Where the flat lead of a micro servo leaves the case, a part must keep out dust and take a pull on the lead before it reaches the solder joints. The lead is three wires of 1.1 mm side by side at 1.15 mm pitch. The end wall is 1.05 mm thick, with a window 5.0 mm wide and 2.1 mm high that closes from above during assembly; about 1.2 mm inside the wall stand two posts, 4.2 mm apart and centred on the window. Grease is near, and 200,000 are needed a year.

The posts and the wall form a slot about 1.2 mm wide, and that is where the pull can be taken. A flange of 5.8 × 3.5 mm is too large for the window and overlaps each post by 0.8 mm. It is 1.45 mm thick, so it is squeezed by about 15% and sits without rattling.

A neck fills the window: 5.0 mm wide and 2.5 mm high where there is 2.1 mm. Closing the case compresses it onto the wires. At 0.8 mm long, it stays within the wall's thickness and doesn't stick out.

One slot takes all three wires. It is 0.85 mm high for 1.1 mm wires, so the rubber grips them, and glue makes the lead pull on the flange.

Nitrile rubber stands the grease. The mould parts at the back of the flange, and the plain steps draw straight out of it.

The model, in build123d:

```python
"""Grommet. Drawn unsqueezed: flange behind the end wall, neck in the window, and a slot that grips the three wires; z runs along the lead."""

from build123d import *

EDGE_R = 0.2
WINDOW_WIDE = 5.0
WIRE_PITCH = 1.15
GROMMET_WIDE = 5.8
GROMMET_HIGH = 3.5
GROMMET_THICK = 1.45
GROMMET_NECK = 0.8
GROMMET_R = 0.4
GROMMET_NECK_HIGH = 2.5
GROMMET_SLOT = 0.85

with BuildPart() as grommet:
    with BuildSketch():
        RectangleRounded(GROMMET_HIGH, GROMMET_WIDE, GROMMET_R)
    extrude(amount=-GROMMET_THICK)
    with BuildSketch():
        RectangleRounded(GROMMET_NECK_HIGH, WINDOW_WIDE, EDGE_R)
    extrude(amount=GROMMET_NECK)
    with BuildSketch():
        SlotCenterToCenter(2 * WIRE_PITCH, GROMMET_SLOT, rotation=90)
    extrude(amount=GROMMET_THICK, both=True, mode=Mode.SUBTRACT)

result = grommet.part
```
